The base carries a floor-mounted robot arm and lets its cables out at the rear. Datum: floor level on the vertical turning axis, x to the rear.

- Floor: four M16 anchors at x, y = ±180.
- Above: the turning reducer's output seats at z = 135, with a 100 mm spigot, nine M12 threads on a 142 circle, a locating pin, and a 6 mm grease outlet on that circle at 120° from x. The turret's underside, 391 across, sweeps at z = 172. The reducer's case turns with it: 250 across, with screw heads down to z = 142, and 198 across down to z = 140. A 6 mm gauge key sets the axis's zero, in a slot of the turret and one of the base, at 200° from x.
- Rear: a connector plate 222 x 130, centred at z = 76, stands at x = 365 on six M5 screws (y = 0, ±100; z = 21, 131).
- Five cables, of 22, 14, 12, 7 and 7 mm, each need a loose loop under the reducer.
- End stop: 32 mm spigot and M16 screw at x = 222, seated at z = 159; 12 kN sideways.
- Tilting moment: 2,080 N m in work, 4,000 in an emergency stop.
- Two M12 hoist rings, 1 kN each.
- 240 a year.

The base has to be a stiff hollow box with a clear way for cables from its middle to its rear. I cast it in sand in ductile iron: one core forms the drum and the rear box, and 240 a year repays the pattern. The zero slot's pad runs down to the foot at the drum's own taper: if it ended at z = 128, it would overhang the drum by 5 to 8 mm, and the pattern wouldn't leave the sand.

The drum is 400 mm across with 9 mm walls, on a foot 424 mm square, rounded out to 448 across the middle, and 24 thick. It ends at z = 170, 2 mm under the turret.

The reducer's seat is 22 mm thick under its screw heads, and is screwed from below. The web from seat to drum is the weak place, so it is 14 mm: 1.5 x 4,000,000 / (190 x 14²) = 161 MPa in an emergency stop, below the iron's yield of roughly 250, and 84 in work. That thickness also feeds the ring where web and drum meet as the iron freezes. It couldn't feed the two lumps, about 36 mm thick, that a box hollow ending flat at x = 200 would leave above the cables' way, so that hollow follows the drum at 200 mm from the axis. The wall between them is 12 to 16 mm thick. It thickens to about 22 where it meets the box's sides, and the foundry sets a chill in the mould at each of these two corners.

Spent grease leaves through a drilled gallery in a rib under the deck, to a plug on the drum's side. The end stop and hoist rings get bosses inside the box, so their threads have depth without a thick roof.

CAD program (FreeCAD, mm):

```python
"""Base."""

import math

import FreeCAD as App
import Part
from FreeCAD import Vector

PITCH = {3: 0.5, 4: 0.7, 5: 0.8, 6: 1.0, 8: 1.25, 10: 1.5, 12: 1.75, 16: 2.0}
CLEAR = {3: 3.4, 4: 4.5, 5: 5.5, 6: 6.6, 8: 9, 10: 11, 12: 13.5, 16: 18}
LEAD = 0.8  # lead-in of bores and spigots
DRAFT = 1.5
HSS_POINT, CARBIDE_POINT = 118, 140
DOWEL = {3: (3, 8), 4: (4, 10), 5: (5, 12), 6: (6, 16), 8: (8, 20), 10: (8, 20), 12: (8, 20)}  # ISO 2338, by the screws beside it
ZERO_W, ZERO_DEPTH = 6, 4  # at a joint's zero, a gauge key drops into a slot in each of its two links
PLUG_THREAD = 11  # grease plugs, DIN 906
PORT_D = 6
LIFT_SCREW, LIFT_THREAD = 12, 22  # for swivel hoist rings of 500 kg, which come off before work
Z_AXIS = Vector(0, 0, 1)


def polar(r, angle):
    return r * math.cos(math.radians(angle)), r * math.sin(math.radians(angle))


class Ring:
    """A bolt circle."""

    def __init__(self, pcd, count, size, start=0, dowel=0):
        self.pcd, self.count, self.size, self.start, self.dowel = pcd, count, size, start, dowel

    @property
    def points(self):
        return [polar(self.pcd / 2, self.start + 360 * k / self.count) for k in range(self.count)]

    @property
    def pin(self):
        """The place of the dowel that clocks the joint, midway between two screws."""
        return polar(self.pcd / 2, self.dowel)


def corners(dx, dy, at=(0, 0)):
    return [(at[0] + i * dx, at[1] + j * dy) for i, j in ((1, 1), (-1, 1), (-1, -1), (1, -1))]


def facing(normal, origin, x_dir):
    """The placement of a machined side, its z along the normal."""
    return App.Placement(origin, App.Rotation(x_dir, normal.cross(x_dir), normal, "ZXY"))


def level(z):
    return App.Placement(Vector(0, 0, z), App.Rotation())


def shifted(plane, at):
    return plane * App.Placement(Vector(at[0], at[1], 0), App.Rotation())


def rounded(points):
    """A closed wire through (point, corner radius)."""
    turns = []
    for k, (p, r) in enumerate(points):
        if not r:
            turns.append((p, p, p))
            continue
        a = (points[k - 1][0] - p).normalize()
        b = (points[(k + 1) % len(points)][0] - p).normalize()
        half = a.getAngle(b) / 2
        reach = r / math.tan(half)
        turns.append((p + a * reach, p + (a + b).normalize() * (r / math.sin(half) - r), p + b * reach))
    edges = []
    for k, (start, mid, end) in enumerate(turns):
        edges.append(Part.LineSegment(turns[k - 1][2], start).toShape())
        if points[k][1]:
            edges.append(Part.Arc(start, mid, end).toShape())
    return Part.Wire(edges)


def spun(outline, plane=App.Placement(), radius=0):
    """Revolves an outline of (diameter, height) about the plane's normal; radius rounds its corners off the axis."""
    face = Part.Face(rounded([(Vector(d / 2, 0, z), radius if d else 0) for d, z in outline]))
    solid = face.revolve(Vector(0, 0, 0), Z_AXIS, 360)
    solid.Placement = plane
    return solid


def bored(plane, d, depth, at=(0, 0), over=4):
    """A bore below the plane, with its lead-in."""
    wide = d + 2 * LEAD
    return [spun([(0, over), (wide, over), (wide, 0), (d, -LEAD), (d, -depth), (0, -depth)], shifted(plane, at))]


def drilled(plane, points, d, depth):
    down = plane.Rotation.multVec(Vector(0, 0, -1))
    return [Part.makeCylinder(d / 2, depth, plane.multVec(Vector(x, y, 0)), down) for x, y in points]


def tap_drill(size):
    return round((size - PITCH[size]) * 20 + 0.01) / 20


def tapped(plane, points, size, depth):
    """Blind threads, drilled three pitches deeper."""
    return drilled(plane, points, size, depth) + drilled(plane, points, tap_drill(size), depth + 3 * PITCH[size])


def reamed(plane, points, d, depth):
    """Blind holes, drilled 1 deeper."""
    return drilled(plane, points, d, depth) + drilled(plane, points, round(d - 0.2, 1), depth + 1)


def pointed(plane, d, depth, point, at=(0, 0)):
    """A hole that ends in its drill's point."""
    tip = -depth - d / 2 / math.tan(math.radians(point / 2))
    return [spun([(0, 0), (d, 0), (d, -depth), (0, tip)], shifted(plane, at))]


def gallery(plane, depth, size, pitch):
    """A grease way, with the thread of its plug in its mouth."""
    return drilled(plane, [(0, 0)], size, PLUG_THREAD) + pointed(plane, size - pitch, depth, HSS_POINT)


def dowel_hole(plane, ring):
    d, length = DOWEL[ring.size]
    return reamed(plane, [ring.pin], d, length / 2 + 1)


def panel(w, h, r, at=(0, 0)):
    """A rounded rectangle, as a function that draws it at an inset and a height."""
    def outline(inset, z):
        return rounded([(Vector(x, y, z), r - inset) for x, y in corners(w / 2 - inset, h / 2 - inset, at)])
    return outline


def drafted(outline, up, edge=0, draft=DRAFT):
    """A pattern's block: the outline, in the parting plane, tapers upwards; edge rounds its end."""
    inset = up * math.tan(math.radians(draft))
    block = Part.makeLoft([outline(0, 0), outline(inset, up)], True, True)
    if edge:
        block = block.makeFillet(edge, [e for e in block.Edges if e.CenterOfMass.z > up - 0.01])
    return block


def post(at, z0, z1, d0, d1):
    """A drafted round boss, d0 across at z0 and d1 at z1."""
    return Part.makeCone(d0 / 2, d1 / 2, z1 - z0, Vector(at[0], at[1], z0))


# the J1 reducer
R1_SPIGOT = 100
R1_OUTPUT_BOLTS = Ring(142, 9, 12, 20)
R1_PORT_ANGLE = -120  # where the spent grease leaves the output, midway between two screws

# the J1 end stop: its spigot stands in a seat
J1_STOP_SCREW, J1_STOP_SPIGOT, J1_STOP_SEAT = 16, 10, 32

FOOT, FOOT_T, FOOT_R, FOOT_BULGE = 424, 24, 32, 448
FOOT_BLEND = 120
ANCHORS = corners(180, 180)
FOOT_DOWELS, DOWEL_D = corners(137, 194), 8
DRUM, DRUM_H = 400, 170
BASE_WALL = 9
BOX_END, BOX_W, BOX_H, BOX_BLEND = 365, 240, 150, 10
BOX_WINDOW = (176, 86, 14, (0, 76))
PLATE_SCREWS = [(y, z) for y in (-100, 0, 100) for z in (21, 131)]
DECK_Z, DECK_T, DECK_BOSS = 135, 22, 184  # seat of the J1 reducer
WELL_Z, DECK_WEB, DECK_FILLET = DECK_Z - 4, 14, 5  # the web round the seat feeds its junction with the drum as the iron freezes
PASSAGE_Z = 110  # roof of the cables' way from the box into the drum
BASE_STOP, STOP_BOSS, STOP_SEAT, STOP_Z = (222, 0), 21, 48, 159
J1_ZERO, ZERO_PAD = 200, (205, 68, FOOT_T - 4)  # the pad round the zero slot, down into the foot so that the pattern draws: radius, width, lower edge
BASE_LIFTS, LIFT_BOSS = [(300, -80), (300, 80)], 34  # with a third ring on the turret's barrel these carry the robot, its lower arm 60 back and its forearm upright
DRAIN_Z, DRAIN_R, DRAIN_PLUG = 120, 197, (12, 1.5)  # the gallery of J1's spent grease runs in a rib under the deck
ANCHOR_SEAT, SCREW_SEAT, SPOT = 32, 21, 1.5
BASE_TOP = level(DRUM_H)
BASE_REAR = facing(Vector(1, 0, 0), Vector(BOX_END, 0, 0), Vector(0, 1, 0))
BASE_DRAIN = facing(Vector(*polar(1, -R1_PORT_ANGLE), 0), Vector(*polar(DRAIN_R, -R1_PORT_ANGLE), DRAIN_Z), Z_AXIS)
DRAIN_L = DRAIN_R - R1_OUTPUT_BOLTS.pcd / 2 - 1


def base_foot(inset, z):
    """A rounded square whose sides bulge round the drum."""
    half, straight = FOOT / 2 - inset, FOOT / 2 - FOOT_R
    bulge, corner = FOOT_BULGE / 2 - inset, polar(FOOT_R - inset, 45)[0]
    # centre of the blend between a side and its bulge
    x = FOOT / 2 + FOOT_BLEND
    y = math.sqrt((FOOT_BULGE / 2 + FOOT_BLEND) ** 2 - x ** 2)
    a = math.degrees(math.atan2(y, x))
    dx, dy = polar(FOOT_BLEND + inset, 180 + a / 2)
    quarter = [
        polar(bulge, -a), (bulge, 0), polar(bulge, a),
        (x + dx, y + dy), (half, y),
        (half, straight), (straight + corner, straight + corner), (straight, half),
        (y, half), (y + dy, x + dx), polar(bulge, 90 - a),
    ]
    edges = []
    for angle in (0, 90, 180, 270):
        turn = App.Rotation(Z_AXIS, angle)
        p = [turn.multVec(Vector(px, py, z)) for px, py in quarter]
        edges += [
            Part.Arc(p[0], p[1], p[2]).toShape(),
            Part.Arc(p[2], p[3], p[4]).toShape(),
            Part.LineSegment(p[4], p[5]).toShape(),
            Part.Arc(p[5], p[6], p[7]).toShape(),
            Part.LineSegment(p[7], p[8]).toShape(),
            Part.Arc(p[8], p[9], p[10]).toShape(),
        ]
    return Part.Wire(edges)


def base_drum():
    return spun([(0, 0), (DRUM, 0), (DRUM - 9, DRUM_H), (0, DRUM_H)])


def base_box():
    """The rear box, blended into the drum."""
    block = drafted(panel(BOX_END, BOX_W, 16, (BOX_END / 2 + 30, 0)), BOX_H, edge=9, draft=2)
    box = base_drum().fuse(block).removeSplitter()
    seam = [e for e in box.Edges
            if 1 < e.CenterOfMass.z < BOX_H + 5 and all(v.X < DRUM / 2 for v in e.Vertexes)]
    return box.makeFillet(BOX_BLEND, seam)


def base_skin():
    """With the stock on its rear and deck."""
    skin = drafted(base_foot, FOOT_T, edge=4, draft=3).fuse(base_drum()).removeSplitter()
    skin = skin.makeFillet(8, [e for e in skin.Edges
                               if isinstance(e.Curve, Part.Circle)
                               and abs(e.CenterOfMass.z - FOOT_T) < 0.1
                               and abs(e.Curve.Radius - DRUM / 2) < 2])
    skin = skin.fuse(base_box()).removeSplitter()
    stop = drafted(panel(64, 56, 14, (BASE_STOP[0] - 2, 0)), STOP_Z - BOX_H + 10, edge=1.5, draft=3)
    skin = skin.fuse(stop.translated(Vector(0, 0, BOX_H - 8))).removeSplitter()
    r, width, low = ZERO_PAD
    pad = drafted(panel(24, width, 8, (r - 12, 0)), DRUM_H - low)
    pad = pad.rotated(Vector(0, 0, 0), Z_AXIS, J1_ZERO).translated(Vector(0, 0, low))
    skin = skin.fuse(pad).removeSplitter()
    well = DRUM - 2 * BASE_WALL - 12
    return skin.cut(spun([(0, DRUM_H + 20), (well + 2, DRUM_H + 20), (well - 2, WELL_Z), (DECK_BOSS + 10, WELL_Z), (DECK_BOSS + 8, DECK_Z + 4), (0, DECK_Z + 4)], radius=3))


def base_rooms():
    roof, inside, wide = WELL_Z - DECK_WEB, DRUM - 2 * BASE_WALL, BOX_W - 2 * BASE_WALL
    drum = spun([(0, -40), (inside + 2, -40), (inside - 6, roof), (DECK_BOSS + 30, roof), (DECK_BOSS, DECK_Z - DECK_T - 2), (0, DECK_Z - DECK_T - 2)], radius=DECK_FILLET)

    x0, x1 = 130, BOX_END - 14
    passage = drafted(panel(x1 - x0, wide, 14, ((x0 + x1) / 2, 0)), PASSAGE_Z + 40, edge=6, draft=2)
    passage = passage.translated(Vector(0, 0, -40))

    x0, x1 = 165, BOX_END - 18
    box = drafted(panel(x1 - x0, wide - 8, 14, ((x0 + x1) / 2, 0)), BOX_H - BASE_WALL - 40, edge=6, draft=2)
    box = box.translated(Vector(0, 0, 40))

    rib = drafted(panel(150, 24, 6, (135, 0)), roof + 15 - DRAIN_Z, edge=4, draft=3)
    rib = rib.mirror(Vector(0, 0, 0), Z_AXIS)
    rib = rib.rotated(Vector(0, 0, 0), Z_AXIS, -R1_PORT_ANGLE).translated(Vector(0, 0, roof + 4))

    top = BOX_H - BASE_WALL
    front = spun([(0, 30), (DRUM - 4, 30), (DRUM + 1, top - 6), (DRUM + 15, top + 1), (0, top + 1)])  # the box's hollow follows the drum, so that no lump is left between them
    bosses = [post(BASE_STOP, BOX_H - STOP_BOSS, BOX_H, 45, 48), *(post(at, BOX_H - LIFT_BOSS, BOX_H, 26, 32) for at in BASE_LIFTS)]
    for solid in (front, *bosses):
        box = box.cut(solid)

    window = Part.Face(panel(*BOX_WINDOW)(0, -30)).extrude(Vector(0, 0, 40))
    window.Placement = BASE_REAR
    return [drum.cut(rib), passage, box, window]


base = base_skin()
for room in base_rooms():
    base = base.cut(room)
base = base.cut(Part.makeBox(100, 400, 300, Vector(BOX_END, -200, -50)))

holes = drilled(BASE_TOP, [(0, 0)], DECK_BOSS + 16, DRUM_H - DECK_Z)
holes += bored(level(DECK_Z), R1_SPIGOT, 30)
holes += drilled(BASE_TOP, R1_OUTPUT_BOLTS.points, CLEAR[12], 80)
holes += drilled(level(DECK_Z - DECK_T), R1_OUTPUT_BOLTS.points, SCREW_SEAT, DECK_Z - DECK_T)
holes += drilled(level(FOOT_T), ANCHORS, CLEAR[16], FOOT_T)
holes += drilled(level(FOOT_T + 3), ANCHORS, ANCHOR_SEAT, 3 + SPOT)
holes += drilled(level(FOOT_T), FOOT_DOWELS, DOWEL_D, FOOT_T)
holes += tapped(BASE_REAR, PLATE_SCREWS, 5, 9)
holes += drilled(level(STOP_Z + 3), [BASE_STOP], STOP_SEAT, 3)
holes += bored(level(STOP_Z), J1_STOP_SEAT, J1_STOP_SPIGOT, at=BASE_STOP)
holes += drilled(level(BOX_H), [BASE_STOP], J1_STOP_SCREW, STOP_BOSS + 1)
holes += dowel_hole(level(DECK_Z), R1_OUTPUT_BOLTS)
# the zero slot, open at both ends
zero_slot = Part.makeBox(210 - 178, ZERO_W, ZERO_DEPTH + 1, Vector(178, -ZERO_W / 2, DRUM_H - ZERO_DEPTH))
holes.append(zero_slot.rotated(Vector(0, 0, 0), Z_AXIS, J1_ZERO))
holes += tapped(level(BOX_H), BASE_LIFTS, LIFT_SCREW, LIFT_THREAD)
holes += pointed(level(DECK_Z), PORT_D, DECK_Z - DRAIN_Z, CARBIDE_POINT, polar(R1_OUTPUT_BOLTS.pcd / 2, -R1_PORT_ANGLE))
holes += gallery(BASE_DRAIN, DRAIN_L, *DRAIN_PLUG)
for hole in holes:
    base = base.cut(hole)

result = base.removeSplitter()
Part.show(result)
```
